Please design the right-hand cover for the fixed base of a reclining massage chair. It hides the steel frame and the linkage, and people will kick it and mop round it. 2,000 a year.

Coordinates: x forward from the chair's back, z up from the floor, distances outward from the middle plane.

- The frame's cheek has its outer face at 231.8, with M4 nuts at (x, z) = (400, 75), (620, 77) and (1215, 130).
- Under the cheek, the frame's cross tubes run out to 268 at x = 285, 735 and 1,185. They are 51 wide and reach up to z = 31. Their feet, 6 high, run out to 276.
- A separate decorative inlay, 3 mm thick, covers x 280 to 750 and z 54 to 101. It needs a flat seat at 318 and should hide the first two screws.
- Keep between x = 170 and 1,300, below z = 280 and within 345. Inward, stop at 255 except at the fixings.
- The reclining body passes above. Beyond 300 outward, stay below the line (600, 200), (860, 130), (1000, 96), (1100, 86), (1220, 72). Nearer in, stay below z = 240 forward of x = 800, as the arm rest hangs there.
- Leave a few millimetres over the floor.

A double-curved skin over a metre long, with deep screw seats behind it, suits injection moulding in ABS. A formed sheet would need the seats glued on.

The cover swells to 336 low down, just behind its middle, where there is room, then steps in to about 280 above. The ridge falls toward the front, from z = 132 to about 24, and so stays under the passing body. The lower edge is 9 mm off the floor.

A scoop in the flank gives the inlay its flat seat at 318. Its walls lean 15°, so it releases cleanly. Two of the three screw wells open in its floor, and the inlay hides them. The ridge's half-width of 327 at x = 290 carries the seat out to the inlay's lower rear tip, where the flank lies at 319. With 324 the flank would lie at only 316 there, and the last 8 mm of the inlay would stand up to 2 mm off it, where a mop can catch. The tip's face still stands 2 mm proud of the flank, but the tip lies flat on its seat.

The wells are 13 mm wide and end in a 3 mm floor on the cheek, so the screws clamp plastic against steel and don't pull the skin in. They taper 2°, as two of them are over 80 mm deep.

The screw hole at x = 620 is round and 4.8 mm wide, which leaves an M4 screw 0.4 mm each way, and it places the cover. That would be too little for the outer two, which are 815 mm apart: 0.1% of scatter in the shrinkage moves them 0.8 mm, and 15 °C of warmth lengthens the ABS 0.9 mm more than the steel. So the holes at x = 400 and 1,215 are slots of 5 x 7.4 mm, long in x. The farther one is 595 mm from the round hole: its share of scatter and warmth is 0.6 + 0.7 mm, and the play in the round hole can add 0.4. That makes 1.7 mm, which the slot gives each way.

The skin is 3.4 mm. Inside corners are rounded, against cracks from kicks.

The part in CadQuery (millimetres):

```python
"""Right base cover."""

import math
import cadquery as cq

sin, cos, tan = (lambda a, f=f: f(math.radians(a)) for f in (math.sin, math.cos, math.tan))
PLATE = 3.04
HEAVY = 4.76
WALL = 3
LARGE_WALL = 3.4
COVE = WALL / 2
SMALL_COVE = 1
BASE_INNER, BASE_UPRIGHT = 256, 280
BASE_PROFILE = [(216, -30, 8), (188, 97, 8), (260, 134, 0), (400, 172, 0), (540, 178, 0), (592, 190, 20), (598, 268, 8), (850, 212, 0), (1262, 216, 20), (1284, 190, 20), (1226, -30, 8)]
BASE_RIDGE = [(170, 86, 278), (290, 110, 327), (410, 125, 333), (560, 132, 336), (710, 120, 336), (860, 92, 327), (1010, 61, 311), (1160, 34, 295), (1310, 22, 278)]  # x, z, half-width
BASE_HEM = 9
SCOOP = [(262, 26, 10), (250, 92, 10), (410, 113, 0), (560, 120, 0), (710, 107, 0), (835, 82, 8), (725, 32, 60), (500, 29, 0)]
SCOOP_FLOOR = 318
BASE_SCREWS = [(400, 75), (620, 77), (1215, 130)]
BASE_SLOT = (7.4, 5)  # length and width of the outer two holes, which let the plastic shrink and grow
SIDE_PLATE_AT = 218
BUSH_GAP = 1.5
LINK_AT = SIDE_PLATE_AT + PLATE + BUSH_GAP
CHEEK_AT = LINK_AT + HEAVY + BUSH_GAP
RIGHT = cq.Location(cq.Plane.named("XZ"))  # outlines on it are side views, and its normal points out of the right side


def mix(a, b, t):
    return tuple(p + (q - p) * t for p, q in zip(a, b))


def around(items):
    return zip([items[-1], *items[:-1]], items, [*items[1:], items[0]])


def inset(corners, by):
    """The outline moved inward by a size."""
    turn = math.copysign(1, sum(b[0] * c[1] - c[0] * b[1] for _, b, c in around(corners)))
    out = []
    for a, b, c in around(corners):
        m, n = (cq.Vector(p[1] - q[1], q[0] - p[0], 0).normalized() * turn for p, q in ((a, b), (b, c)))
        step = (m + n) * (by / (1 + m.dot(n)))
        out.append((b[0] + step.x, b[1] + step.y, *b[2:]))
    return out


def flowing(corners, steps):
    """Points along the smooth closed curve that the corners guide."""
    guide = []
    for a, b, c in around(corners):
        before, after = (mix(b, p, min(b[2] / math.dist(b[:2], p[:2]), 0.46)) for p in (a, c))
        guide += [before, b, after] if b[2] else [b]
    points = []
    for k in range(len(guide) * steps):
        t, four = k % steps / steps, [guide[(k // steps + i) % len(guide)] for i in (-1, 0, 1, 2)]
        weights = ((1 - t) ** 3, 3 * t ** 3 - 6 * t * t + 4, -3 * t ** 3 + 3 * t * t + 3 * t + 1, t ** 3)
        points.append(tuple(sum(w * v for w, v in zip(weights, column)) / 6 for column in zip(*four)))
    return points


def heading(points, k):
    p = lambda i: points[(k + i) % len(points)]
    return (p(1) - p(-1)) * 0.6 - (p(2) - p(-2)) * 0.05


def closed_curve(points):
    """Three splines that meet smoothly; each runs at its own pace."""
    cuts = [len(points) * k // 3 for k in range(4)]
    ways = [heading(points, k) for k in cuts]
    return cq.Wire.assembleEdges([
        cq.Edge.makeSpline(
            [points[k % len(points)] for k in range(cuts[n], cuts[n + 1] + 1)],
            tangents=[way * (1 / (n + 1)) for way in ways[n:n + 2]],
            parameters=[(n + 1) * k for k in range(cuts[n + 1] - cuts[n] + 1)],
            scale=False,
        )
        for n in range(3)
    ])


def ring(corners, level, by=0, steps=2):
    """The outline, moved in and lifted to a level, as a wire on the right side."""
    return closed_curve([cq.Vector(p[0], p[1], level) for p in flowing(inset(corners, by), steps)]).moved(RIGHT)


def plug(corners, low, high, draft=1.5, by=0):
    """A drafted prism with flat ends, widest at low."""
    return cq.Solid.makeLoft([ring(corners, low, by), ring(corners, high, by + abs(high - low) * tan(draft))], True)


def rounded_plug(corners, mouth, floor, draft, by):
    """A plug that runs down from its mouth, and is round at the edge of its floor."""
    top, by = ring(corners, mouth, by), by + (mouth - floor - COVE) * tan(draft) + COVE / cos(draft)
    rounds = [ring(corners, floor + COVE * (1 - sin(a)), by - COVE * cos(a)) for a in (draft, 40, 65, 90)]
    faces = [cq.Face.makeFromWires(top), cq.Face.makeFromWires(rounds[-1])]
    for band in (cq.Solid.makeLoft([top, rounds[0]], True), cq.Solid.makeLoft(rounds)):
        faces += [face for face in band.Faces() if face.geomType() != "PLANE"]
    return cq.Solid.makeSolid(cq.Shell.makeShell(faces))


def ramp(v, a, b):
    t = min(max((v - a) / (b - a), 0), 1)
    return t * t * (3 - 2 * t)


def peg(at, low, high, d, draft=0.0):
    """A round column between two levels, d across at low."""
    height = high - low
    column = cq.Solid.makeCone(d / 2, d / 2 + height * tan(draft), height) if draft else cq.Solid.makeCylinder(d / 2, height)
    return column.moved(RIGHT * cq.Location((at[0], at[1], low)))


def wells(body, spots, floor, crown, d, hole, wall, draft=2):
    """Wells sunk into a shell, with a flat floor for a screw's head."""
    for p in spots:
        body = body.union(peg(p, floor - wall, crown(*p) - wall / 2, d + 2 * wall, draft))
    for p in spots:
        body = body.cut(peg(p, floor, crown(*p) + 12, d, draft))
        body = body.cut(peg(p, floor - wall - 1, floor + 1, hole))
    return body


def inside_corners(piece):
    """The edges along which walls meet in a sharp hollow corner."""
    corners = []
    for edge in piece.Edges():
        walls = edge.ancestors(piece, "Face").Faces()
        if len(walls) != 2:
            continue
        p = edge.positionAt(0.5)
        m, n = (wall.normalAt(p) for wall in walls)
        if m.getAngle(n) > math.radians(50):
            # in a hollow corner, each wall extends to the side that the other one faces
            spots = (p + (b - a * a.dot(b)).normalized() * 0.1 for a, b in ((m, n), (n, m)))
            if any(wall.distance(cq.Vertex.makeVertex(*q.toTuple())) < 0.05 for wall, q in zip(walls, spots)):
                corners.append(edge)
    return corners


def round_roots(body, r=COVE):
    """Rounds the roots of bosses and wells, and the floors of wells; the ends of screw holes stay."""
    return body.newObject([edge for edge in inside_corners(body.val()) if edge.IsClosed() and edge.Length() > 20]).fillet(r)


def strip(sections):
    """A solid through flat polygons: a spline joins each row of corners, and straight rules join the splines."""
    run = [0]
    for a, b in zip(sections, sections[1:]):
        run.append(run[-1] + sum(math.dist(p, q) for p, q in zip(a, b)) / len(a))
    rails = [cq.Edge.makeSpline([cq.Vector(*p) for p in row], parameters=run) for row in zip(*sections)]
    faces = [cq.Face.makeRuledSurface(a, b) for a, b, _ in around(rails)]
    faces += [cq.Face.makeFromWires(cq.Wire.makePolygon([cq.Vector(*p) for p in s], close=True)) for s in (sections[0], sections[-1])]
    return cq.Solid.makeSolid(cq.Shell.makeShell(faces))


def cove(edge, piece, start):
    """A round that fills an inside corner between two free-form walls, from so many steps of 2 along it, left to right; it runs out at both ends."""
    walls, steps, sections = edge.ancestors(piece, "Face").Faces(), math.ceil(edge.Length() / 2), []
    leftward = edge.positionAt(0).x > edge.positionAt(1).x
    along = lambda k: 1 - k / steps if leftward else k / steps
    for k in range(start, steps):
        if k % 5 and start + 8 < k < steps - 8 and edge.tangentAt(along(k - 5)).getAngle(edge.tangentAt(along(k + 5))) < math.radians(10):
            continue
        p, sunk = edge.positionAt(along(k)), 0.7 - 0.6 * ramp(min(k - start, steps - 1 - k), 0, 3)
        m, n = (wall.normalAt(p) for wall in walls)
        out = (m + n) * (1 / (1 + m.dot(n)))
        arc = [p + out * COVE - (m + (n - m) * t).normalized() * (COVE + sunk) for t in (0, 0.35, 0.65, 1)]
        sections.append([q.toTuple() for q in (p - out, *arc)])
    return strip(sections)


def base_flank(wall):
    sections = []
    for x, z, s in BASE_RIDGE:
        upright = min(s - 8, BASE_UPRIGHT)
        outline = [(200, -60), (s - 12 - 7000 / (z + 300) / 2, -60), (s, z - 6), (s - 4, z + 5), (upright + 6 * ramp(s, 280, 320), z + 44), (upright - 4, 330), (200, 330)]
        sections.append([(x, -p[0], p[1]) for p in inset(outline, wall)])
    return strip(sections)


def make_right_base_cover():
    room = (
        cq.Workplane(obj=base_flank(LARGE_WALL))
        .intersect(plug(BASE_PROFILE, BASE_INNER - 10, 350, by=LARGE_WALL - 10 * tan(1.5)))
        .cut(plug(SCOOP, 345, SCOOP_FLOOR - LARGE_WALL, 15, -LARGE_WALL - 5))
    )
    cover = (
        cq.Workplane(obj=base_flank(0))
        .intersect(plug(BASE_PROFILE, BASE_INNER, 350))
        .cut(rounded_plug(SCOOP, 345, SCOOP_FLOOR, 15, -5))
        .cut(room)
        .cut(cq.Workplane("XY", origin=(740, -280, BASE_HEM - 50)).box(1200, 200, 100))
    )
    cover = wells(cover, BASE_SCREWS, CHEEK_AT + PLATE + WALL, lambda x, z: SCOOP_FLOOR if x < SCOOP[5][0] else BASE_UPRIGHT - 3, 13, 4.8, WALL)
    # the middle hole stays round, and places the cover
    slots = cq.Workplane("XZ").workplane(offset=CHEEK_AT + PLATE - 1).pushPoints(BASE_SCREWS[::2]).slot2D(*BASE_SLOT).extrude(WALL + 2)
    cover = round_roots(cover.cut(slots))
    behind = [edge for edge in inside_corners(cover.val()) if edge.Length() > 100 and -edge.positionAt(0.5).y > SCOOP_FLOOR]
    cover = cover.newObject(behind).fillet(SMALL_COVE)  # behind the scoop
    piece = cover.val()
    coves = [cove(edge, piece, 12 if edge.Length() > 500 else 1) for edge in inside_corners(piece) if edge.Length() > 30]  # along the rim
    return cover.union(cq.Workplane("XY").newObject(coves))


result = make_right_base_cover()
```
